Room air enters a robot's air cleaner from below, through a 38 by 68 mm opening in a deck, and rises into a pull-out plastic filter drawer. The part wanted here carries that drawer 12 mm above the deck and leads the air into the 84 by 72 mm window in its floor. Both openings are centred 160 mm from the robot's axis, with the longer side of the window across. Sheet-metal duct walls stand 53 mm to either side of the centre line and 113 mm from the axis. Drawer and filter weigh well under 1 kg and slide in and out at every filter change. 600 a year.

A closed frame does both jobs: its top is the drawer's slide, and its ring keeps air from slipping out sideways under the drawer. It is routed from 12 mm ABS sheet, so the sheet's thickness sets the height and the faces need no machining. A laser is no choice here: ABS this thick melts and chars under it, and gives off poisonous fumes.

The window repeats the drawer's 84 by 72 mm. Air from the smaller deck opening can therefore spread over the whole window before it meets the filter.

Round the window 9 mm of material remains, enough to bond to the deck and for the drawer to run on. The outside, 102 by 90 mm, stays 2 mm clear of the duct's walls, so the duct can be lowered over it after bonding. Plastic against the plastic drawer slides quietly, and no screw head stands in its way.

The model, in CadQuery:

```python
"""Filter seat. The origin is on the robot's axis at the floor, 405 mm below the deck's top; -y points outward."""

import cadquery as cq

DECK = (399, 405)
DUCT_BACK_Y = -112


def oblong(u0, u1, v0, v1, radius, z, height):
    return (
        cq.Workplane("XY", origin=((u0 + u1) / 2, (v0 + v1) / 2, z))
        .rect(abs(u1 - u0), abs(v1 - v0))
        .extrude(height)
        .edges("|Z")
        .fillet(radius)
    )


seat = oblong(-51, 51, -205, DUCT_BACK_Y - 3, 4, DECK[1], 12)
seat = seat.cut(oblong(-42, 42, -196, DUCT_BACK_Y - 12, 6, DECK[1], 12))

result = seat
```
